- Closes the rear of a servo motor over its encoder and carries the cap where the signal lead enters.
- Datum: the rear bracket's seat face and the motor's axis; z rearward, y up.
- Bracket: 80 mm square outline; spigot 72.9 mm across and 8.5 long, with a 1.5 mm O-ring in a groove of 70.5 root at z 2.5 to 4.5.
- Bracket threads: M4, 7.5 deep, at radius 41.8, at 31.5° and every 90° on.
- Four M4 screw heads, 7 mm across, stand 5.2 high on the seat at radius 42.5, at 58° and every 90° on.
- Encoder parts reach z 27.9; loose cores lie out to radius 33.
- Cap on top: foot 23.6 x 19.6, centred at z 23.7; M2.5 screws at x 8.4, z 17.4 and x -8.4, z 30; cores pass a 7.9 mm rubber collar at its centre.
- Keep 5.5 mm clear round the mounting screws' axes, at radius 45 on the diagonals.
- IP40, about 85 °C; 30,000 yearly.

The cover is a deep cup with notches and screw seats, so it is die-cast in A380 and painted, then faced, bored, drilled and tapped.

Its mouth is bored to 73 mm for 9 mm. That leaves 1.25 mm for the 1.5 mm O-ring, a squeeze of one sixth. A lead-in of 0.5 mm over the first 1.5 mm guides the ring in. The cup is 33.5 mm long with a 2.5 mm roof, which clears the encoder by about 3 mm.

Seats for the cover's screws lie at z 27. An M4 x 35 screw on a spring washer then has 6.8 mm of thread in the bracket, and its head stays below the rear face. Notches 5.7 mm deep clear the bracket's own screw heads.

The outside follows the bracket's fluted outline and leans in by 2° to leave the die. The cap stands on that slope, so its holes are drilled square to the slope and not to the axis.

CAD program (build123d, mm):

```python
"""Encoder cover."""

import math
from functools import cache
from build123d import *

FRAME = 80
HALF = FRAME / 2
BODY_LEN = 178
FLUTE_STEP, FLUTE_R, LOBE_R, ROOT_R = 26.1, 39.3, 3, 2  # the flutes stand 5.7 off the mounting holes' axes: room for an M6 cap screw on an 11 mm washer
TIE_R, TIE_ANGLE = 42.5, 58  # circle of the four screws that hold each end shield, and the first of them
COVER_TIE_R, COVER_TIE_ANGLE = 41.8, 31.5
DRAFT = 1
CORE_DRAFT = 2
STOCK = 0.7  # on die-cast faces that are turned
LEAD_IN = 0.5
CLEAR = {2.5: 2.9, 3: 3.4, 4: 4.5}
BRACKET_AT = 137
RIM_T = 7.5
COVER_AT = BRACKET_AT + RIM_T
SPIGOT_D = 73
COVER_LEN = BODY_LEN - COVER_AT
COVER_DRAFT, COVER_EDGE_R, COVER_SEAT, SEAT_R = 2, 1.5, 27, 4.7
HEAD_NOTCH_R, HEAD_NOTCH_LEN = 4.4, 5.7
COVER_WALL, COVER_BORE_LEN, COVER_HOLE_D = 2.5, 9, 8
ENC_CAP_W = 23.6
ENC_CAP_LEN = 19.6
ENC_CAP_AT = BODY_LEN - ENC_CAP_LEN / 2
ENC_SCREWS = [(8.4, 6.3), (-8.4, -6.3)]


def polar(r, angle):
    return r * math.cos(math.radians(angle)), r * math.sin(math.radians(angle))


def ring_of(r, count, first):
    return [polar(r, first + k * 360 / count) for k in range(count)]


def lean(length, angle=DRAFT):
    return length * math.tan(math.radians(angle))


TIES, COVER_TIES = ring_of(TIE_R, 4, TIE_ANGLE), ring_of(COVER_TIE_R, 4, COVER_TIE_ANGLE)
COVER_PAD = Location((0, HALF - lean(ENC_CAP_AT - COVER_AT, COVER_DRAFT), ENC_CAP_AT - COVER_AT), (COVER_DRAFT - 90, 0, 0))


def profile(corners, plane=Plane.XY):
    """A face through corners (x, y), or (x, y, radius) where the corner is rounded."""
    with BuildSketch(plane) as face:
        Polygon(*[c[:2] for c in corners], align=None)
        for x, y, *radius in corners:
            if radius:
                fillet(face.vertices().sort_by_distance((x, y, 0))[0], radius[0])
    return face.sketch


def half_section(corners):
    """A half section (r, z) to revolve about z."""
    return profile(corners, Plane.XZ)


def slab(width, length, radius, x=0, y=0):
    with BuildSketch() as face:
        with Locations((x, y)):
            RectangleRounded(width, length, radius)
    return face.sketch


def drafted(sketch, wide, narrow, angle=DRAFT):
    """The sketch drawn from z = wide to z = narrow, its sides leaning in by the angle."""
    with BuildPart() as body:
        extrude(Pos(0, 0, wide) * sketch, abs(narrow - wide), dir=(0, 0, narrow - wide))
        draft([f for f in body.faces() if abs(f.normal_at().Z) < 0.5], Plane((0, 0, wide), z_dir=(0, 0, narrow - wide)), angle)
    return body.part


def pin(d, wide, narrow, angle=CORE_DRAFT):
    """A boss or core pin of diameter d at z = wide."""
    with BuildPart() as body:
        revolve(half_section([(0, wide), (d / 2, wide), (d / 2 - lean(abs(narrow - wide), angle), narrow), (0, narrow)]), Axis.Z)
    return body.part


def fluted(inset=0, seats=False):
    """The body's outline: a square whose corner flutes clear the mounting bolts. seats: less the cover screws' seats."""
    half, step = HALF - inset, FLUTE_STEP - inset
    with BuildSketch() as outline:
        Rectangle(2 * half, 2 * step)
        Rectangle(2 * step, 2 * half)
        with BuildSketch(mode=Mode.PRIVATE) as floors:
            Circle(FLUTE_R - inset)
            Rectangle(2 * half - 4, 2 * half - 4, mode=Mode.INTERSECT)
        add(floors.sketch)
        fillet([v for v in outline.vertices() if max(abs(v.X), abs(v.Y)) < half - 1], ROOT_R + inset)
        fillet([v for v in outline.vertices() if max(abs(v.X), abs(v.Y)) > half - 0.01], LOBE_R - inset)
        if seats:
            before, (x, y) = outline.vertices(), COVER_TIES[0]
            with PolarLocations(0, 4):
                add(profile([(HALF + 5, y - SEAT_R), (HALF + 5, HALF), (x - 9, y + 6.5), (x - 3, y - SEAT_R, SEAT_R)]), mode=Mode.SUBTRACT)
            fillet([v for v in outline.vertices() if math.hypot(v.X, v.Y) > FLUTE_R - inset - 0.01 and not x - 1 < max(abs(v.X), abs(v.Y)) < x + 1 and v.distance_to(before.sort_by_distance(v)[0]) > 0.01], 2)
    return outline.sketch


def corner_notch(x, y, radius, reach=12):
    """Room round a screw head at (x, y), open toward the nearest corner."""
    sx, sy = math.copysign(1, x), math.copysign(1, y)
    return slab(reach + radius, reach + radius, radius, x + sx * (reach - radius) / 2, y + sy * (reach - radius) / 2)


@cache
def cover_skin():
    with BuildPart() as skin:
        add(drafted(fluted(lean(COVER_SEAT, COVER_DRAFT), seats=True), COVER_SEAT, COVER_LEN, COVER_DRAFT))
        fillet(skin.edges().group_by(Axis.Z)[-1], COVER_EDGE_R)
        with Locations(COVER_PAD * Pos(0, -ENC_CAP_LEN / 2 + 2, -2)):  # the edge stays square under the cap
            Box(ENC_CAP_W - 2, 4.2, 4)
        split(bisect_by=Plane.XY.offset(COVER_LEN), keep=Keep.BOTTOM)
        add(drafted(fluted(-lean(STOCK, COVER_DRAFT)), -STOCK, COVER_SEAT, COVER_DRAFT))
    return skin.part


def head_notch():
    """Room in the cover's rim for the head of a shield screw."""
    return drafted(corner_notch(*TIES[0], HEAD_NOTCH_R + 0.1), -STOCK, HEAD_NOTCH_LEN, CORE_DRAFT)


@cache
def cover_casting():
    mouth, roof = SPIGOT_D / 2 - 0.4, COVER_LEN - COVER_WALL
    with BuildPart() as casting:
        add(cover_skin())
        revolve(half_section([(0, -STOCK), (mouth, -STOCK), (mouth - lean(roof, COVER_DRAFT), roof, 2), (0, roof)]), Axis.Z, mode=Mode.SUBTRACT)
        with PolarLocations(0, 4):
            add(head_notch(), mode=Mode.SUBTRACT)
        with PolarLocations(COVER_TIE_R, 4, 90 - COVER_TIE_ANGLE):  # lightening cores
            add(pin(5, HEAD_NOTCH_LEN - 1, COVER_LEN - 9, 1.5), mode=Mode.SUBTRACT)
        with Locations(*COVER_TIES):
            add(pin(CLEAR[4] + 1, -STOCK, COVER_SEAT / 2, 1.5), mode=Mode.SUBTRACT)
    return casting.part


COVER_MOUTH = [(SPIGOT_D / 2 + LEAD_IN, 0), (SPIGOT_D / 2, 1.5), (SPIGOT_D / 2, COVER_BORE_LEN), (SPIGOT_D / 2 - 1, COVER_BORE_LEN + 1)]

with BuildPart() as cover:
    add(cover_casting())
    revolve(half_section([(0, -2), (FRAME, -2), (FRAME, 0), *COVER_MOUTH, (0, COVER_MOUTH[-1][1])]), Axis.Z, mode=Mode.SUBTRACT)
    with Locations(*COVER_TIES):
        Hole(CLEAR[4] / 2)
    for spot, d in (((0, 0), COVER_HOLE_D), *[(s, 2.5) for s in ENC_SCREWS]):
        with Locations(COVER_PAD * Pos(spot)):
            Hole(d / 2, depth=7)

result = cover.part
```
